Each of the robot's two arms is pulled against a steel shoulder by four M5 screws, whose heads sit at the bottom of a round well in the plastic arm. The plastic creeps if the heads bear on it directly. Design what goes between.

The well is 30 mm in diameter with a flat floor. The screws stand on a 14 x 14 mm square about its centre, in 5.5 mm holes. Their heads are 8.5 mm across. Each screw is tightened to about 1 kN. A visitor's 150 N on the hand adds some 180 N to the upper two. Keep the pressure on the plastic below 10 MPa.

The screws have 20 mm of length for a 12 mm floor, your part, and at least 5 mm of thread. A cap closes the well. We need 200 a year.

Under a bare head the bearing area is only 33 mm², so 1 kN would press on the plastic with 30 MPa. Single washers don't help: above 10 mm across they would hit the well's wall, and at 10 mm they still leave 18 MPa. One disc shared by all four screws uses the whole floor.

I make it 29.4 mm in diameter, which drops into the 30 mm well with 0.3 mm to spare all round. Less its four 5.5 mm holes it bears on 584 mm². Four screws at 1 kN then give about 7 MPa, and the visitor's lean adds less than 1.

Mild steel, 2 mm thick, is stiff enough over the short distances between the heads, and leaves 6 mm of thread in the shoulder. It is cut by laser, tumbled to take off the burr that would dig into the plastic, and zinced.

The model, in OpenSCAD:

```openscad
// Arm plate. Spreads the pull of the arm's four screws over the floor of their well.

$fn = 96;

ARM_WELL_D = 30;
ARM_BOLTS = [14, 14];
ARM_PLATE_T = 2;
SIDES = [-1, 1];
CLEAR_5 = 5.5;  // clearance hole
eps = 0.01;

module grid(size) {
    for (i = SIDES, j = SIDES)
        translate([i * size[0] / 2, j * size[1] / 2])
            children();
}

difference() {
    cylinder(r = ARM_WELL_D / 2 - 0.3, h = ARM_PLATE_T);
    grid(ARM_BOLTS)
        translate([0, 0, -eps])
            cylinder(d = CLEAR_5, h = ARM_PLATE_T + 2 * eps);
}
```
